The right thigh of our patrol robot needs a bumper along its upper edge, from hip to knee, where it knocks against door frames and benches. Falls are taken elsewhere.

Take the knee axis as origin, x toward the hip, y up, and z = 0 on the thigh's flat outer face. The anodised aluminium thigh is 36 mm thick; the outer 11 mm of it are a cover, screwed to the tray beneath. Its upper edge runs from (146, 54) to (30, 37) and then round the knee at 15 mm radius. A round hip drum of Ø126 is centred at (200, 0) and stands 4 mm proud of the outer face. On the knee axis sits a screw head of Ø14, which turns. Up to x = 64 the knee's lever swings out over the edge, from 6.5 mm below the outer face downward. Three lamps at y = -5.5, from x = 84 to 118, must stay visible. We build 400 right legs a year.

Knocks call for a tough skin, not for more metal. I choose PC-ABS, injection moulded and bonded to the thigh's cover only. The glue gap is 0.05 mm at the outer face, and the draft widens it to 0.11 mm at the lip, 6 mm down. Where the guard reaches past the cover it gets no glue, so that the thigh can still be opened.

The guard is an angle in section: a 1.5 mm skin on the outer face and a 2 mm wall over the edge, with a 1 mm bevel where they meet. This leaves 1.7 mm of plastic over the thigh's corner, where the knocks land; a bevel as wide as the wall would leave only 1.0 mm. Along most of its length the wall reaches only 6 mm below the outer face, so the lever's opening stays free. Beside the drum, from x = 143, it returns over the thigh's whole thickness.

On the face the skin is a band about 13 mm wide, well above the lamps, and it widens round the knee. A round notch of Ø15, open on its lower side toward the hip, clears the turning screw head, and the end by the drum is cut to Ø126.6. The walls have 0.6° of draft, and the steps in the parting lean 4° so that the mould's halves close without rubbing.

The model, in FreeCAD:

```python
"""Thigh guard right. A bumper over the thigh's upper edge, from the drum to the knee.
Here z = 0 lies 34 mm below the thigh's outer face, which is at z = LEG_OUT; x and y are as in the brief."""

import math
import FreeCAD as App
import Part
from FreeCAD import Vector

LINK = 200
DRAFT = 0.6
SHUT_OFF = 4


def polar(radius, angle, centre=(0, 0)):
    return centre[0] + radius * math.cos(math.radians(angle)), centre[1] + radius * math.sin(math.radians(angle))


MOUNT_RECESS = 2
HIP = (LINK, 0)
THIGH_IN = -MOUNT_RECESS
LEG_OUT = 34
TIP_R = 15
DRUM_D = 126
DRUM_BORE = 121
OPENING = 53
THIGH_TOP = [(146, 54), (30, 37)]
THIGH_UNDER = [(26, -11), (42, -10), (106, -34), (131, -25)]
GUARD_T, GUARD_WALL, GUARD_LIP, GUARD_RETURN, GUARD_EDGE = 1.5, 2, 28, 143, [(-3, -20), (0, 0), (8, 4), (35, 24), (149, 42)]
GUARD_BEVEL = 1  # small, so that the plastic stays thick over the thigh's corner
DRUM_OUT = 38


def rounded(corners, z=0.0):
    """A wire from corners (x, y) or (x, y, radius)."""
    ends = []
    for before, corner, after in zip([corners[-1], *corners], corners, [*corners[1:], corners[0]]):
        here, radius = Vector(*corner[:2], z), corner[2] if len(corner) > 2 else 0
        back, on = ((Vector(*other[:2], z) - here).normalize() for other in (before, after))
        half = back.getAngle(on) / 2
        leg, rise = radius / math.tan(half), radius / math.sin(half) - radius
        ends.append((here + back * leg, here + (back + on).normalize() * rise if radius else None, here + on * leg))
    edges = []
    for (start, middle, end), following in zip(ends, [*ends[1:], ends[0]]):
        if middle is not None:
            edges.append(Part.Arc(start, middle, end).toShape())
        edges.append(Part.LineSegment(end, following[0]).toShape())
    return Part.Wire(edges)


def inset(corners, by):
    """The corners of an anticlockwise outline, moved inward."""
    moved = []
    for before, corner, after in zip([corners[-1], *corners], corners, [*corners[1:], corners[0]]):
        here = Vector(*corner[:2])
        coming, going = (here - Vector(*before[:2])).normalize(), (Vector(*after[:2]) - here).normalize()
        inward = Vector(-coming.y - going.y, coming.x + going.x, 0) * (1 / (1 + coming.dot(going)))
        point = here + inward * by
        radius = corner[2] if len(corner) > 2 else 0
        moved.append((point.x, point.y, max(radius - math.copysign(1, coming.cross(going).z) * by, 0.5) if radius else 0))
    return moved


def around(centre, radius, start, end, side=1):
    """Corners that lead an anticlockwise outline from start round a circle to end, tangent at both."""
    angles = []
    for point, way in ((start, 1), (end, -1)):
        to = Vector(*point[:2]) - Vector(*centre)
        angles.append(math.degrees(math.atan2(to.y, to.x) + way * side * math.acos(radius / to.Length)))
    turn = (angles[1] - angles[0]) % 360
    return [(*polar(radius / math.cos(math.radians(turn / 4)), angles[0] + turn * k / 4, centre), radius - 0.001) for k in (1, 3)]


def taper(height, angle=DRAFT):
    """What the draft takes off a side over a height."""
    return abs(height) * math.tan(math.radians(angle))


def drafted(corners, z0, z1, way=1, angle=DRAFT):
    """Extrudes an anticlockwise outline from z0, narrowing (way 1) or widening (-1) by the draft."""
    return Part.makeLoft([rounded(corners, z0), rounded(inset(corners, way * taper(z1 - z0, angle)), z1)], True, True)


def box_outline(length, width):
    return [(a * length / 2, b * width / 2) for a, b in ((1, -1), (1, 1), (-1, 1), (-1, -1))]


def thigh_outline():
    """Anticlockwise, from the top of the drum's opening round the knee to its bottom."""
    top, bottom = (polar(DRUM_BORE / 2 - 4, 180 + way * (OPENING - 1), HIP) for way in (-1, 1))
    return [top, (*THIGH_TOP[0], 4), (*THIGH_TOP[1], 4), *around((0, 0), TIP_R, THIGH_TOP[1], THIGH_UNDER[0]),
            *[(*corner, radius) for corner, radius in zip(THIGH_UNDER, (8, 12, 4, 8))], bottom]


def guard_reliefs():
    """As far as the return by the drum, the guard's wall ends at its lip; and it gives the drum room. Both lean for the mould."""
    lip = drafted(box_outline(2 * GUARD_RETURN, 160), GUARD_LIP, THIGH_IN - 1, -1, SHUT_OFF)
    radius, height = (DRUM_D + 0.6) / 2, LEG_OUT + GUARD_T - (THIGH_IN - 1)
    drum = Part.makeCone(radius + taper(height, SHUT_OFF), radius, height, Vector(*HIP, THIGH_IN - 1))
    return lip, drum


def guard_plan():
    """The part of the thigh that the guard covers."""
    return drafted([(175, 30), (175, 70), (-60, 70), (-60, -12), *GUARD_EDGE], LEG_OUT + GUARD_T, THIGH_IN - 1, angle=SHUT_OFF)


outline = thigh_outline()
guard = drafted(inset(outline, -GUARD_WALL), LEG_OUT + GUARD_T, THIGH_IN, -1)
top_edges = [e for e in guard.Edges if e.CenterOfMass.z > LEG_OUT + GUARD_T - 0.01]
guard = guard.makeChamfer(GUARD_BEVEL, top_edges)
guard = guard.cut(drafted(inset(outline, -0.05), LEG_OUT, THIGH_IN, -1))
guard = guard.common(guard_plan())
for relief in guard_reliefs():
    guard = guard.cut(relief)
guard = guard.cut(Part.makeCylinder(15 / 2, DRUM_OUT - LEG_OUT, Vector(0, 0, LEG_OUT)))

result = guard
Part.show(result)
```
